Idler and rollers of a tracked robot turn on fixed axles that stand between two side plates. One axle is to serve all three kinds of wheel; 480 a year.

- The plates' facing sides are 213.3 mm apart. An M16 screw comes through each.
- Datum: the inner plate's face. Two 6205 bearings (25 bore, 15 wide) have their outer faces at 67.3 and 197.3.
- A 100 mm sleeve, 31.75 outside with a 3.04 wall, stands between the bearings, and a 16 mm sleeve outside each.
- The outer screw must clamp the sleeves and inner rings with 75 kN, without play.
- In a skid turn each bearing carries 3.5 kN.
- Wheel and bearings go on from the outer end. Mud and water stay behind seals on the outer sleeves.

Sleeves and bearings add up to 162 mm, so a shoulder at 51.3 puts the wheel in place. Up to there the axle keeps the bar's 31.75 diameter; beyond it the seat is 24.98, an easy fit that lets bearings and sleeves slide on.

The axle is 212.3 long, 1 mm less than the gap, so that the outer plate meets the last sleeve first and stays clear of the axle's end. At 75 kN the stack shortens by 0.18 and the axle stretches by 0.12, and each bearing may be 0.12 narrower than its nominal 15. That takes up 0.54 of the 1 mm, and leaves 0.46 for the tolerances of axle and sleeves. If the axle were only 0.3 short, the plate would land on its end, with two such bearings, when the stack has only some 15 kN.

The weakest section is round the outer thread. There the screw's 75 kN pulls on 289 mm², which gives 260 MPa, and the bearing loads add some 90 in bending. That stays below the 400 or so at which drawn C45 yields.

It is turned from bright bar on a centre. Both ends are tapped M16, 36 deep, which leaves a 4.5 mm wall round the thread at the thin end. Chamfers lead the bearings on.

The model, in CadQuery:

```python
"""Wheel axle."""

import cadquery as cq

PLATE_13 = 12.7
PITCH = {3: 0.5, 4: 0.7, 5: 0.8, 6: 1, 8: 1.25, 10: 1.5, 12: 1.75, 16: 2, 20: 2.5}
TRACK_V = 685
WHEEL_BEARING = (25, 52, 15)
NAVE_L = 144
LIP_SEAL_W = 7
INNER_V, OUTER_V = 540, 766
POD_GAP = OUTER_V - INNER_V - PLATE_13
AXLE_D = 31.75
AXLE_TAP = 36


def turned(points):
    """Revolves (radius, height) points about the Z axis."""
    return cq.Workplane("XZ").polyline(points).close().revolve(360, (0, 0), (0, 1))


def tapped(d, depth):
    """A blind thread down from the XY plane, drilled three pitches deeper."""
    core, end = (d - PITCH[d]) / 2, -depth - 3 * PITCH[d]
    return turned([(0, 0), (d / 2, 0), (d / 2, -depth), (core, -depth), (core, end), (0, end - 0.6 * core)])


BEARING_SPAN = NAVE_L - 2 * LIP_SEAL_W
OUTER_SLEEVE_L = OUTER_V - TRACK_V - BEARING_SPAN / 2
WHEEL_SHOULDER = POD_GAP - BEARING_SPAN - 2 * OUTER_SLEEVE_L


def make_wheel_axle():
    """Its seat is g6. It ends 1 short, so that the bolt clamps sleeves and inner rings with the full 75 kN, even if the bearings are narrow."""
    r, seat, end = AXLE_D / 2, WHEEL_BEARING[0] / 2 - 0.01, POD_GAP - 1
    axle = turned([(0, 0), (r - 1, 0), (r, 1), (r, WHEEL_SHOULDER), (seat, WHEEL_SHOULDER), (seat, end - 1), (seat - 0.6, end), (0, end)])
    tap = tapped(16, AXLE_TAP)
    return axle.cut(tap.mirror("XY")).cut(tap.translate((0, 0, end)))


result = make_wheel_axle()
```
